Two phone-clamp jaws each slide 29.8 mm outward on two steel rods, and one block must guide all four and seat their springs. Datum is the middle of the clamp's back. The rods lie 3.3 deep: the right jaw's at heights 13.6 and -8.7, the left jaw's at -13.6 and 8.7. They are 2.4 mm thick, with a knurled tip of 2.55 that goes through at assembly, a 3.2 mm shoulder 11.1 from the head that ends the stroke, and a 4.2 mm head. With the jaws shut the heads lie 23 mm beyond the middle, outside the block. The springs, 4.2 mm outside, are then 40.9 long. The housing is 37.8 long and 33.8 high inside, from depth 1.1 to 6.3, its front corners filled by 1.8; the jaws are recessed 1.6 round their rods; the middle 12 mm of height belongs to five screws, the one on which the clamp turns and the rear cover's four, whose sockets take 12.8 mm down to depth 2.7. A jaw is pulled with 19 N, 18 mm in front of its rods. 100,000 blocks a year.

An off-centre pull presses each rod sideways, and friction then adds to the pull, so I choose acetal, greased, which runs easily on steel.

Each rod has two guides. At its near end it runs in a closed bush, 2.5 mm long with a 2.7 mm hole: the knurled tip passes, and two rods fixed in one jaw don't bind. The bush stands 1.5 mm out of the block, which lengthens the guide. The rod's head runs in a 4.4 mm trough. Fully open, head and bush still span about 14 mm.

The troughs are open to the back, so one core forms all four, and a slide at each end forms two bushes. The rear cover closes them. At its far end each trough widens to 5.4 mm over 1.5 mm, a funnel that leads the head in as the jaw opens.

The 1 mm end wall round each bush seats the spring and stops the rod's shoulder. A window in the middle leaves the screws their room, and beside it the troughs' walls stop at the rods' middle, clear of the cover's sockets.

CAD program (build123d, mm):

```python
"""Rod carrier. Greased guides. Each rod runs in a closed bush at its near end; its head runs in a trough, with a funnel at the far end."""

import math
from build123d import *

SLOPE = 0.01  # draft of long walls, 1:100
DRAFT = math.degrees(math.atan(SLOPE))
LEAD_IN = 0.3
HOUSING_W = 37.8
CLAMP_H = 37.2
HOUSING_WALL, HOUSING_FLOOR, HOUSING_GUSSET, LID_T = 1.7, -6.3, 1.8, 1.1
ROD_Y = -3.3
ROD_Z = (13.6, -8.7)
ROD_D = 2.4
TROUGH_D = 4.4
RAIL_Z = 6
CARRIER_END, BUSH_D, BUSH_L, FUNNEL_D, FUNNEL_L = 1, 4.3, 1.5, 5.4, 1.5
BUSH_PLAY = 0.3  # the rod's knurl goes through, and a jaw's two rods run freely side by side
STAND = (Align.CENTER, Align.CENTER, Align.MIN)
CARRIER_X, CARRIER_Z = HOUSING_W / 2 - 0.05, CLAMP_H / 2 - HOUSING_WALL - 0.1
END_X = CARRIER_X - CARRIER_END  # the springs' seat


def across(y):
    """The plane at y, with x and z as sketch axes; it faces the front."""
    return Plane.XZ.offset(-y)


def polygon(points, plane=Plane.XZ):
    with BuildSketch(plane) as sketch:
        Polygon(*points, align=None)
    return sketch.sketch


def rectangle(plane, w, h, at=(0, 0), r=0):
    with BuildSketch(plane) as sketch:
        with Locations(at):
            RectangleRounded(w, h, r) if r else Rectangle(w, h)
    return sketch.sketch


def drill(mouth, end, d, lead=0.0):
    """A straight hole, with a lead-in at its mouth if asked."""
    way = Vector(end) - Vector(mouth)
    with Locations(Plane(mouth, z_dir=way)):
        Cylinder(d / 2, way.length, align=STAND, mode=Mode.SUBTRACT)
        if lead:
            Cone(d / 2 + lead, d / 2 - lead, 2 * lead, align=STAND, mode=Mode.SUBTRACT)


def chamfered_pin(d, length, lead=LEAD_IN, mode=Mode.ADD):
    """A round rib, peg or pin with a lead-in at its tip."""
    Cylinder(d / 2, length - lead, align=STAND, mode=mode)
    with Locations((0, 0, length - lead)):
        Cone(d / 2, d / 2 - lead, lead, align=STAND, mode=mode)


def rod_lanes():
    """Height of each guide rod, and the side of the jaw that it belongs to."""
    return [(side * z, side) for side in (1, -1) for z in ROD_Z]


def lane(x, z, d):
    """A slot with a round floor for a rod or its spring, open to the back."""
    with BuildSketch(Plane.YZ.offset(x)) as sketch:
        with Locations((ROD_Y, z)):
            Circle(d / 2)
        Polygon((ROD_Y, z - d / 2), (0, z - d / 2 - 0.06), (0, z + d / 2 + 0.06), (ROD_Y, z + d / 2), align=None)
    return sketch.sketch


def channel(half):
    """From the side: the housing's inside or the carrier's outside, with draft and a gusset in each corner."""
    side = [(0, half), (HOUSING_FLOOR + HOUSING_GUSSET, half - 0.06), (HOUSING_FLOOR, half - 0.06 - HOUSING_GUSSET)]
    return polygon(side + [(y, -z) for y, z in reversed(side)], Plane.YZ)


depth = -LID_T - HOUSING_FLOOR
with BuildPart() as carrier:
    extrude(rectangle(across(-LID_T), 2 * CARRIER_X, CLAMP_H), depth, taper=DRAFT)
    extrude(channel(CARRIER_Z), HOUSING_W, both=True, mode=Mode.INTERSECT)
    extrude(rectangle(across(-LID_T), 2 * END_X, 2 * ROD_Z[0]), -LID_T - ROD_Y, mode=Mode.SUBTRACT)
    extrude(rectangle(across(ROD_Y), 2 * END_X, 2 * RAIL_Z), depth, mode=Mode.SUBTRACT)
    for z, side in rod_lanes():
        extrude(lane(side * END_X, z, TROUGH_D), -side * HOUSING_W, mode=Mode.SUBTRACT)
        loft([lane(side * (FUNNEL_L - CARRIER_X), z, TROUGH_D), lane(-side * CARRIER_X, z, FUNNEL_D)], mode=Mode.SUBTRACT)
    for z, side in rod_lanes():
        with Locations(Plane((side * END_X, ROD_Y, z), z_dir=(side, 0, 0))):
            chamfered_pin(BUSH_D, CARRIER_END + BUSH_L)
        drill((side * END_X, ROD_Y, z), (side * HOUSING_W, ROD_Y, z), ROD_D + BUSH_PLAY)

result = carrier.part
```
